People carry a folded ramp of 10.8 kg by this part, with one hand near the middle or with two hands further out. It is held against a flat face 10 mm wide by M4 screws, with washers 12 mm across and nuts below it, at x = -280, -264, -133, -117, 77, 93 and 260 mm from mid-length. Turning hinge parts on both sides leave 22 mm of width at that face. When the ramp lies open, the face looks down at the floor 8 mm below, and nothing may touch the floor. A hand 85 mm wide needs at least 40 mm of room under it. It will be wet, cold and gripped with gloves; 5,000 a year.

A rigid handle deep enough for a hand can't fit in 8 mm, so the part has to be soft and slack. I use polyester webbing, 20 mm wide and 1 mm thick, which stays inside the 22 mm. It is cut and pierced on a heated die, which seals the ends and the 4.5 mm holes.

One length serves all seven screws and forms three loops over gaps of 131, 194 and 167 mm. Each loop has about 63 mm of spare length. Pulled up from the washers' edges round an 85 mm hand, they leave about 45, 62 and 56 mm of room.

At rest the spare length is gathered in waves on an elastic tape in each loop, 10 mm wide and 1 mm thick, sewn to the webbing's upper side at every 12 to 14 mm of webbing. Nothing would hold plain tucks up once a lift has pulled them out: if just 1 mm of the middle loop's spare length stayed out, the webbing would sag about 8 mm and touch the floor. Each tape, when slack, is a fifth shorter than its place in the loop, where it must pull with at least 2 N. Lifting draws the shortest loop's tape to about twice its slack length, so I ask for one that stretches to 2.2 times. The webbing is set in its waves over a warm form before it is sewn, so that it hardly pushes against the tape.

The waves reach 5.7 mm below the face, 2.3 mm off the floor. Soaked, the middle loop weighs less than 10 g, or 0.1 N. Over the 182 mm between its washers it sags 0.1 x 182 / (8 x 2) = 1.1 mm, which leaves 1.2 mm. A 20 mm tail beyond each end screw keeps the hole away from the cut edge.

The model, in FreeCAD:

```python
"""Strap. Webbing with a middle loop for one hand and outer loops for two; origin on its underside at the screws"""

import math

import FreeCAD as App
import Part
from FreeCAD import Vector

STRAP_CLEAR = 4.5
STRAP_HOLES_X = (-280, -264, -133, -117, 77, 93, 260)
STRAP_W, STRAP_T, STRAP_TAIL = 20, 1, 20
LOOPS_X = list(zip(STRAP_HOLES_X[1::2], STRAP_HOLES_X[2::2]))
# Each loop's slack is sewn in waves under an elastic tape, drawn as it lies at rest against the face
TAPE_X, TAPE_W, TAPE_T, SEAM_SINK = 10, 10, 1, 0.2  # from the screw; the seams press the webbing into the tape
STEP_X, STEP_L = 7, 2  # from the screw, clear of the washer, the webbing steps down under the tape
LOOP_WAVES, WAVE_X, WAVE_H = (14, 17, 16), 11, 3.9  # waves in each loop; from the screw; the height of their middle line
CREST_Z = STRAP_T / 2 - TAPE_T + SEAM_SINK


def loop_runs(start, end, waves):
    """Along a loop, the end of each straight run, and the ends of the tangent arcs that follow it."""
    flat_z, step_z = STRAP_T / 2, (STRAP_T / 2 + CREST_Z) / 2
    quarter = (end - start - 2 * WAVE_X) / (4 * waves)
    wave_ends = [(start + WAVE_X + n * quarter, CREST_Z - WAVE_H / 2) for n in range(1, 4 * waves, 2)]
    return [
        ((start + STEP_X, flat_z), [(start + STEP_X + STEP_L / 2, step_z), (start + STEP_X + STEP_L, CREST_Z)]),
        ((start + WAVE_X, CREST_Z), [*wave_ends, (end - WAVE_X, CREST_Z)]),
        ((end - STEP_X - STEP_L, CREST_Z), [(end - STEP_X - STEP_L / 2, step_z), (end - STEP_X, flat_z)]),
    ]


def tangent_arc(start, end):
    """Start, middle and end of an arc, each as x, z and heading; it leaves along the heading of its start."""
    x, z, heading = start
    dx, dz = end[0] - x, end[1] - z
    chord = math.atan2(dz, dx)
    bulge = math.tan((chord - heading) / 2) / 2
    middle = (x + dx / 2 + dz * bulge, z + dz / 2 - dx * bulge, chord)
    return [start, middle, (*end, 2 * chord - heading)]


def webbing_side(path, offset):
    """Edges of one face of the webbing, offset from its middle line."""
    edges = []
    for stations in path:
        points = [
            Vector(x - offset * math.sin(heading), -STRAP_W / 2, z + offset * math.cos(heading))
            for x, z, heading in stations
        ]
        curve = Part.LineSegment(*points) if len(points) == 2 else Part.Arc(*points)
        edges.append(curve.toShape())
    return edges


start, end = STRAP_HOLES_X[0] - STRAP_TAIL, STRAP_HOLES_X[-1] + STRAP_TAIL

z = STRAP_T / 2
path = []
station = (start, z, 0)
for (first, last), waves in zip(LOOPS_X, LOOP_WAVES):
    for run_end, arc_ends in loop_runs(first, last, waves):
        path.append([station, (*run_end, 0)])
        station = path[-1][-1]
        for arc_end in arc_ends:
            path.append(tangent_arc(station, arc_end))
            station = path[-1][-1]
path.append([station, (end, z, 0)])

y = -STRAP_W / 2
lower = webbing_side(path, -STRAP_T / 2)
upper = webbing_side(path, STRAP_T / 2)
end_edge = Part.makeLine(Vector(end, y, 0), Vector(end, y, STRAP_T))
start_edge = Part.makeLine(Vector(start, y, STRAP_T), Vector(start, y, 0))
outline = Part.Wire([*lower, end_edge, *reversed(upper), start_edge])
strap = Part.Face(outline).extrude(Vector(0, STRAP_W, 0))

holes = [Part.makeCylinder(STRAP_CLEAR / 2, STRAP_T + 2, Vector(x, 0, -1)) for x in STRAP_HOLES_X]
strap = strap.cut(holes)

for first, last in LOOPS_X:
    tape = Part.makeBox(last - first - 2 * TAPE_X, TAPE_W, TAPE_T, Vector(first + TAPE_X, -TAPE_W / 2, 0))
    strap = strap.fuse(tape)

result = strap.removeSplitter()
Part.show(result)
```
